- Closes the underside of a round pocket compass case. A workshop takes it off now and then, without damage.
- Datum: the seam plane, on the case's axis.
- It fits the case ring's spigot, 42.8 mm in diameter, which stands 0.8 mm below the seam and has a 0.15 mm lead-in.
- The ring is 44.6 mm across at the seam; the cover must not stand out beyond it.
- Fittings inside hang down to 1.9 mm below the seam, out to 16 mm radius.
- The thickness allowed for the case leaves 6.1 mm below the seam.
- It rubs in a pocket, in sweat and dust, and must hold by itself.
- No iron or steel, since a magnet swings above.
- 20,000 a year.

A shallow round cover in these numbers suits a press tool, so I draw it from 0.61 mm brass sheet and plate it with nickel. The crown slopes 8 degrees into a 3.2 mm shoulder, which draws easily and leaves no edge to catch in the pocket. At 4.1 mm deep it clears the fittings by more than 1 mm.

The rim is bored to 42.72 mm, which gives 0.04 mm of interference a side on the spigot. If the cover took all of it, the hoop stress would be 0.04 / 21.4 × 110 GPa, about 205 MPa. The bore runs 0.95 mm deep, so the spigot does not bottom, and leaves at least 0.4 mm of wall. A notch 4 mm wide and 0.3 mm high in the edge lets a knife prise the cover off.

The model, in CadQuery:

```python
"""Back."""

from math import cos, radians, tan
import cadquery as cq

SEAM_Z = 4.1
SPIGOT_R = 21.4
SPIGOT_Z = 3.3
PRESS, LEAD = 0.04, 0.15  # interference a side, and the spigot's lead-in, by which the bore is also deeper than the spigot
BACK_R, BACK_T, BACK_FORM = 21.85, 0.61, (14.5, 8, 40, 3.2)
KNIFE_W, KNIFE_H = 4, 0.3  # a notch to prise the back off
STANDING = (True, True, False)


def dish(r, height, form, inset=0):
    """The solid outside of a drawn shell with its crown on z = 0, or what lies inset within it."""
    crown_r, slope, blend, shoulder = form
    a = radians(slope)
    knee = (crown_r - inset * tan(a / 2), inset)
    edge = (r - inset, (r - inset - crown_r) * tan(a) + inset / cos(a))
    profile = (
        cq.Sketch()
        .polygon([(0, inset), knee, edge, (r - inset, height), (0, height), (0, inset)])
        .vertices(cq.selectors.NearestToPointSelector((*knee, 0)))
        .fillet(blend - inset)
        .reset()
        .vertices(cq.selectors.NearestToPointSelector((*edge, 0)))
        .fillet(shoulder - inset)
        .reset()
    )
    return cq.Workplane("XZ").placeSketch(profile).revolve(360, (0, 0, 0), (0, 1, 0))


spigot = (
    cq.Workplane("XY", origin=(0, 0, SPIGOT_Z - LEAD))
    .circle(SPIGOT_R - PRESS)
    .extrude(SEAM_Z)
)
knife = cq.Workplane("XY", origin=(0, BACK_R, SEAM_Z - KNIFE_H)).box(
    KNIFE_W, KNIFE_W, KNIFE_H, centered=STANDING
)

back = (
    dish(BACK_R, SEAM_Z, BACK_FORM)
    .cut(dish(BACK_R, SEAM_Z, BACK_FORM, BACK_T))
    .cut(spigot)
    .cut(knife)
)

result = back
```
